Inside a bait boat, where condensation drips and water may lie in the bottom, the control board hangs under the deck. This part shields and carries it. The board is 84 x 110 x 1.6 mm, with 3.2 mm holes on a rectangle of 74 x 100 mm; its tallest socket stands 10.7 mm high and soldered pins stick out of its back. Four deck bosses, 6.4 mm across and on the same rectangle, take 2.9 mm tapping screws from below. All plugs come from below, through a separate cover that closes this part's lower side. It must come apart for repair; 2,000 are needed a year.

Drips come from above and plugs from below, so the box hangs like a bowl upside down, with its closed floor against the deck bosses.

It is moulded in ABS with walls of 1.8 mm and 1 degree of draft, and pulls straight off its core. The inside leaves 0.8 mm round the board. Four posts, 7 mm across and 4 mm high, hold the board off the floor and leave room for the soldered pins.

A 3.2 mm hole runs through each post. One long screw at each corner can then clamp cover, board and box to the deck, and four screws free the lot. The depth of 18 mm follows from the stack: 1.8 floor, 4 post, 1.6 board and 10.7 socket make 18.1 mm, so the tallest socket comes level with the rim and its plug can be reached.

CAD program (build123d, mm):

```python
"""Control box, drawn the other way up than it hangs: the floor that meets the deck bosses lies on z = 0, the open side faces up."""

import math
from build123d import *

DRAFT = 1
CORE_DRAFT = 0.5  # the four posts; their holes are straight
CLEAR_D = 3.2
BOX_H = 18
BOX_T = 1.8
STANDOFF = 4
BOARD_L = 84
BOARD_W = 110
BOARD_HOLES = [(x, y) for x in (-37, 37) for y in (-50, 50)]
UP = (Align.CENTER, Align.CENTER, Align.MIN)


def lean(height, angle=DRAFT):
    """How far a drafted face moves over a height."""
    return abs(height) * math.tan(math.radians(angle))


def oblong(x, length, width, radius, z, grow=0, y=0):
    """A rectangle with round corners at height z, grown all round."""
    with BuildSketch(Plane.XY.offset(z)) as face:
        with Locations((x, y)):
            RectangleRounded(length + 2 * grow, width + 2 * grow, radius + grow)
    return face.sketch


def posts(spots, d, tip, root, angle=CORE_DRAFT):
    """Drafted posts or core pins, d across at height tip and growing toward height root."""
    with BuildPart() as part:
        with Locations(Plane((0, 0, tip), (1, 0, 0), (0, 0, math.copysign(1, root - tip)))):
            if angle:
                Cone(d / 2, d / 2 + lean(root - tip, angle), abs(root - tip), align=UP)
            else:
                Cylinder(d / 2, abs(root - tip), align=UP)
    return [Pos(x, y) * part.part for x, y in spots]


BOX_PLAY = 0.8
BOX_CORNER = 3


def box_outline(z, grow=0):
    return oblong(0, BOARD_L, BOARD_W, BOX_CORNER, z, BOX_PLAY + grow)


with BuildPart() as box:
    extrude(box_outline(0, BOX_T), BOX_H, taper=-DRAFT)
    fillet(box.edges().group_by(Axis.Z)[0], 2)
    extrude(box_outline(BOX_T), BOX_H, taper=-DRAFT, mode=Mode.SUBTRACT)
    add(posts(BOARD_HOLES, 7, BOX_T + STANDOFF, 1))
    with Locations(*BOARD_HOLES):
        Hole(CLEAR_D / 2)

result = box.part
```
